Two of these, 6,000 a year, join a motor to a vacuum pump through a rubber sleeve. The sleeve is 20 long with 18 outside teeth between 48 and 54 across, and needs about 2 of end play. One flange goes on the pump's shaft, 15.86 across, which stands 23 out of the bearing hub. The other goes on a motor shaft of 15.875, whose tip may pass right through it. Both shafts have a 4.76 key standing 2 proud.

The pump's flange also carries a moulded cooling fan with a 6 mm long hub bored 31.8, kept on by a 32 × 1.5 circlip. Together the flanges and sleeve have 77 between the pump's bearing hub and the motor's face, inside a frame 130 clear. They must stand 12.6 N m, and be fitted and removed on site.

One shape serves both shafts, so a single press tool makes all 6,000. Pocket, teeth, bore and keyway all run along the press axis, which suits sintered steel and saves broaching.

The rim is 62 across with a toothed pocket 8 deep, leaving 4 of wall outside the teeth. At 12.6 N m each of the 18 teeth takes only about 27 N. The bore is 15.9 over 21 mm, a slide fit on either shaft, with a 4.8 keyway.

The 32 mm hub, 11 long, seats the fan against the rim; the circlip groove is turned afterwards. On the motor's half it stays empty.

Two M5 set screws hold the flange, one on the key and one at 90° on the shaft. They are sunk in 5.5 holes, so nothing sticks out.

The part in build123d (millimetres):

```python
"""Coupling flange."""

from math import cos, radians, sin
from build123d import *

DRIVE_D, DRIVE_KEYWAY = 15.9, 4.8  # both flanges slide on a 56C motor's shaft of 15.875 and its 3/16 key
DRIVE_KEY = (4.76, 4.76, 18, 2.75)
FLANGE_D = 62
FLANGE_HUB_D = 32
FLANGE_HUB_L = 11
FLANGE_WEB = 10
FLANGE_RIM = 8
FLANGE_FLOOR = FLANGE_HUB_L + FLANGE_WEB  # both halves clear a 56C shaft: its shoulder stands 4.8, its tip 52.4 before the motor's face
TEETH = 18
TOOTH_TIP = 27
TOOTH_ROOT = 24
SET_SCREW_D = 5
SET_SCREW_SINK = (5.5, 11)
KEY_PLAY = 0.3
SET_SCREW_Z = FLANGE_HUB_L + FLANGE_WEB / 2  # 25 from the tip of the motor's shaft, whose key is 35 long
CLIP_D = 30.3
CLIP_GROOVE_W = 1.6
DRIVE_FAN_HUB = 6
UP = (Align.CENTER, Align.CENTER, Align.MIN)


def outline(points):
    """A face through (x, y) or (x, y, corner radius)."""
    face = Face(Wire.make_polygon([p[:2] for p in points]))
    for x, y, radius in (p for p in points if len(p) == 3):
        face = face.fillet_2d(radius, [face.vertices().sort_by_distance((x, y, 0))[0]])
    return face if face.normal_at().Z > 0 else -face


def ring(outside, inside, height):
    with BuildPart() as part:
        Cylinder(outside / 2, height, align=UP)
        Hole(inside / 2)
    return part.part


def keyway_top(d, key):
    return d / 2 - key[3] + key[1] + KEY_PLAY


def coupling_teeth(proud=0):
    tooth = ((TOOTH_ROOT, -0.33), (TOOTH_TIP, -0.17), (TOOTH_TIP, 0.17), (TOOTH_ROOT, 0.33))
    corners = [(r + proud, radians((k + share) * 360 / TEETH)) for k in range(TEETH) for r, share in tooth]
    return outline([(r * cos(a), r * sin(a)) for r, a in corners])


def flange_bore(stock=0):
    """For a 5/8 inch shaft with a 3/16 key, as on a NEMA 56C motor."""
    with BuildSketch() as bore:
        Circle(DRIVE_D / 2 - stock)
        Rectangle(keyway_top(DRIVE_D, DRIVE_KEY), DRIVE_KEYWAY, align=(Align.MIN, Align.CENTER))
    return bore.sketch


with BuildPart() as flange:
    Cylinder(FLANGE_HUB_D / 2, FLANGE_HUB_L, align=UP)
    with Locations((0, 0, FLANGE_HUB_L)):
        Cylinder(FLANGE_D / 2, FLANGE_WEB + FLANGE_RIM, align=UP)
    extrude(Pos(Z=FLANGE_FLOOR) * coupling_teeth(), FLANGE_RIM, mode=Mode.SUBTRACT)
    extrude(flange_bore(), FLANGE_FLOOR, mode=Mode.SUBTRACT)
    with Locations((0, 0, FLANGE_HUB_L - DRIVE_FAN_HUB - CLIP_GROOVE_W)):
        add(ring(FLANGE_D, CLIP_D, CLIP_GROOVE_W), mode=Mode.SUBTRACT)
    with PolarLocations(FLANGE_D / 2, 2, 0, 180), Locations(Location((0, 0, SET_SCREW_Z), (0, 90, 0))):
        CounterBoreHole(SET_SCREW_D / 2, SET_SCREW_SINK[0] / 2, SET_SCREW_SINK[1], FLANGE_D / 2)

result = flange.part
```
